So that a small driving toy can turn on the spot, each of its two front wheels has twelve of these evenly round its rim, 2.4 million a year, each free to turn about a line along the rim. The wheel measures 21 mm over them and 6.4 mm in width, its own rim is 20.1 mm across, and it is made of two acetal halves that meet in its middle plane and can be pocketed to suit. One of them at a time may carry half the toy's weight, 2.2 N, on dusty household floors and without grease.

At 2.4 million a year this has to be one moulded piece, with no separate pin. It is moulded in nylon (PA6), not in acetal: the wheel is acetal, and acetal on acetal squeaks and wears fast without grease, while nylon on acetal runs dry at this light load. Nylon swells in damp air, by up to 0.1 mm over the length of this piece, so the pockets need 0.1 mm of play round each pivot and past its end.

It is a barrel 3.2 mm across and 2.4 mm long, with a 1 mm pivot, 0.6 mm long, at each end. The two halves of the wheel close over the pivots, so nothing else holds it. With its axis 8.9 mm from the wheel's, it stands 0.45 mm proud of the rim. Twelve axes at that radius are 4.6 mm apart, and the piece is 3.6 mm long over its pivots, so neighbours keep clear.

Under 2.2 N each pivot carries 1.1 N, or 1.4 MPa in shear.

The barrel swells by 0.15 mm toward its middle. That eases the step from one roller to the next, and lets the mould part at the widest point and draw both ways.

The part in build123d (millimetres):

```python
"""Roller. A little barrel with a pivot at each end."""

from build123d import *

ROLLER_D = 3.2
ROLLER_L = 2.4
barrel_play = 0
pivot_play = 0

r, half, pivot = ROLLER_D / 2 + barrel_play, ROLLER_L / 2 + pivot_play, 0.5 + pivot_play
with BuildPart() as roller:
    with BuildSketch(Plane.XZ):
        with BuildLine():
            Polyline((r - 0.15, half), (pivot, half), (pivot, half + 0.6), (0, half + 0.6), (0, -half - 0.6), (pivot, -half - 0.6), (pivot, -half), (r - 0.15, -half))
            ThreePointArc((r - 0.15, -half), (r, 0), (r - 0.15, half))
        make_face()
    revolve(axis=Axis.Z)

result = roller.part
```
